Design the sealed lid for a drone's signal board. Datum: the board's middle, on the tray's upper face.

- The board is 150 x 64 mm, its top at z = 8. Its lamp must show through.
- Thirteen 4 mm cables rise at (±16, 25), (33, 25), (±47, 25), (±60, 25), (-67, ±9), (67, 0), (-48, -25), (0, -25) and (24, -25). Their sealing grommets need 8 mm holes in a 1.5 mm panel and are 11 mm across.
- A foam ring on the tray, 164 x 78 mm outside, 5 mm wide and 3 mm thick, must be squeezed to 2 mm.
- M4 nuts sit in the tray at (±86, ±24).
- Neighbours begin at y = 41.5, x = -92 and x = 98.
- IP65, flame-retardant.
- 300 a year. Two power boards of the same outline in each aircraft need lids too, with terminals up to z = 22 and cable lugs above. There is money for one mould.

With money for one mould, all three lids of an aircraft share a moulding, 900 a year, and only the drilled holes differ. Clear flame-retardant polycarbonate shows the lamp without a window that would need its own seal.

The room under the roof is 154 x 68 mm and 33 mm high, which leaves 11 mm over the power boards' terminals for lugs. The roof is 1.5 mm thick, as the grommets ask, and is drilled with thirteen 8 mm holes. The sides have 1° of draft, and nothing undercuts the mould.

A 2 mm flange of 182 x 80 mm covers the foam and stays 1.5 mm clear of the neighbour at y = 41.5. Under each screw a boss, 7 mm across and 2 mm high, lands on the tray. The bosses set the foam's squeeze, as long as the screws are turned with no more than 0.4 N m. That presses each boss with about 500 N on the 16 mm² that land round the nut's 5.4 mm hole, or 32 MPa, and polycarbonate yields near 60 MPa. The 2 N m that an M4 screw bears would crush the boss.

The model, in CadQuery:

```python
"""Hub lid."""

import math
import cadquery as cq

CLEAR = {3: 3.4, 4: 4.5, 5: 5.5, 6: 6.6, 8: 9}
HUB_PLUGS = {"front supply": (16, 25), "rear supply": (-16, 25), "rear pack": (33, 25), "front left": (47, 25), "front right": (-47, 25), "rear left": (60, 25), "rear right": (-60, 25),
             "controller": (-67, 9), "throttle": (-67, -9), "radio": (67, 0), "camera": (-48, -25), "front pack": (0, -25), "hook": (24, -25)}
LID_ROOM, LID_H, LID_WALL, LID_DRAFT = (154, 68, 5), 33, 1.5, 1  # each board lies under a sealed lid, through which its lamp shows; the room under its roof
LID_FLANGE, LID_FLANGE_T, LID_SCREWS, LID_BOSS = (182, 80, 5), 2, [(x, y) for x in (-86, 86) for y in (-24, 24)], 7
GASKET_GAP = 2
SIGNAL_GLAND = (8, 3.6, 11)


def pane(w, h, r):
    return cq.Sketch().rect(w, h).vertices().fillet(r)


LID_TOP = LID_H + LID_WALL


def lid_body(wall=0):
    """The room under a lid, or with a wall its outside; the tray lies on z = 0."""
    w, h, r = LID_ROOM
    height = LID_H + wall - GASKET_GAP
    grow = wall + height * math.tan(math.radians(LID_DRAFT))
    return (
        cq.Workplane("XY", origin=(0, 0, GASKET_GAP))
        .placeSketch(pane(w + 2 * grow, h + 2 * grow, r + grow))
        .extrude(height, taper=LID_DRAFT)
        .faces(">Z").edges().fillet(0.8 + wall)
    )


def lid_moulding():
    """One moulding serves all three boards."""
    flange = cq.Workplane("XY", origin=(0, 0, GASKET_GAP)).placeSketch(pane(*LID_FLANGE)).extrude(LID_FLANGE_T)
    bosses = cq.Workplane("XY").pushPoints(LID_SCREWS).circle(LID_BOSS / 2).extrude(GASKET_GAP)
    screws = cq.Workplane("XY").pushPoints(LID_SCREWS).circle(CLEAR[4] / 2).extrude(GASKET_GAP + LID_FLANGE_T)

    # the foot of the wall, on top of the flange
    z = GASKET_GAP + LID_FLANGE_T
    foot = cq.selectors.BoxSelector((-85, -38, z - 0.1), (85, 38, z + 0.1))
    return (
        lid_body(LID_WALL)
        .union(flange)
        .edges(foot).fillet(LID_FLANGE_T / 2)
        .union(bosses)
        .cut(lid_body())
        .cut(screws)
    )


holes = (
    cq.Workplane("XY", origin=(0, 0, LID_H))
    .pushPoints(list(HUB_PLUGS.values()))
    .circle(SIGNAL_GLAND[0] / 2)
    .extrude(LID_TOP - LID_H)
)

result = lid_moulding().cut(holes)
```
